On a small rotary table for milling, this screw locks the table by pushing a brass pad against its boss. The user turns it by hand, with no loose tool.

Measured outwards from the table's axis, along the screw:

- Pad: a flat end, 4.9 mm in diameter, at 36 mm when locked. It needs a push of about 1,670 N from 2 N m of hand torque.
- Thread in the iron body: M6, from 35 to 55 mm, where the body's outside begins.
- Hand bar: a grooved steel pin, 5 mm in diameter and 40 mm long, driven in crosswise at its middle.
- The bar must turn full circles past the table's rim, which has a radius of 50 mm and begins 6 mm above the screw's axis.
- Wear of the pad must not bring the screw up against the body.
- It is used many times a day with oily hands, among swarf, and should wind right out for cleaning.
- 1,500 are needed a year.

With an M6 thread, 2 N m gives 2 / (0.2 x 0.006) = 1,670 N, which is the push asked for. On a 40 mm bar that takes 2 / 0.04 = 50 N at each end, easy for finger and thumb.

The screw is turned from C45 bar in one piece with its head. The head is 12 mm across and 10 mm long, with a 5 mm cross hole at its middle for the bar.

When locked, the head's underside stands 61 mm from the table's axis. That leaves 6 mm to the body, and the thread can run 3.7 mm further in, so a worn pad can still be followed up. The bar's centre is then at 66 mm, and its near side passes 13.5 mm outside the table's rim.

The tip is a plain nose, 4.5 mm in diameter and 2 mm long. It is narrower than the thread's 5 mm core hole, so a tip slightly spread by use still winds out. Its chamfered end is 3.9 mm across and presses on the pad with 1,670 / 11.9 = 140 MPa, which the steel bears unhardened.

The part in CadQuery (millimetres):

```python
"""Lock screw: the origin is the middle of its tip, 36 mm from the table's axis when locked, and Z runs outwards to the head."""

import cadquery as cq

EDGE = 0.5
LOCK_D = 6
LOCK_NOSE_D = 4.5
LOCK_NOSE = 2
LOCK_HEAD = 25
LOCK_HEAD_D = 12
LOCK_L = 35
LOCK_BAR_D = 5
LOCK = [
    (0, 0),
    (LOCK_NOSE_D / 2 - 0.3, 0),
    (LOCK_NOSE_D / 2, 0.3),
    (LOCK_NOSE_D / 2, LOCK_NOSE),
    (LOCK_D / 2, LOCK_NOSE + 0.7),
    (LOCK_D / 2, LOCK_HEAD),
    (LOCK_HEAD_D / 2 - EDGE, LOCK_HEAD),
    (LOCK_HEAD_D / 2, LOCK_HEAD + EDGE),
    (LOCK_HEAD_D / 2, LOCK_L - EDGE),
    (LOCK_HEAD_D / 2 - EDGE, LOCK_L),
    (0, LOCK_L),
]

screw = cq.Workplane("XZ").polyline(LOCK).close().revolve(360, (0, 0, 0), (0, 1, 0))

bar_hole = (
    cq.Workplane("YZ", origin=(0, 0, (LOCK_HEAD + LOCK_L) / 2))
    .circle(LOCK_BAR_D / 2)
    .extrude(LOCK_HEAD_D, both=True)
)

result = screw.cut(bar_hole)
```
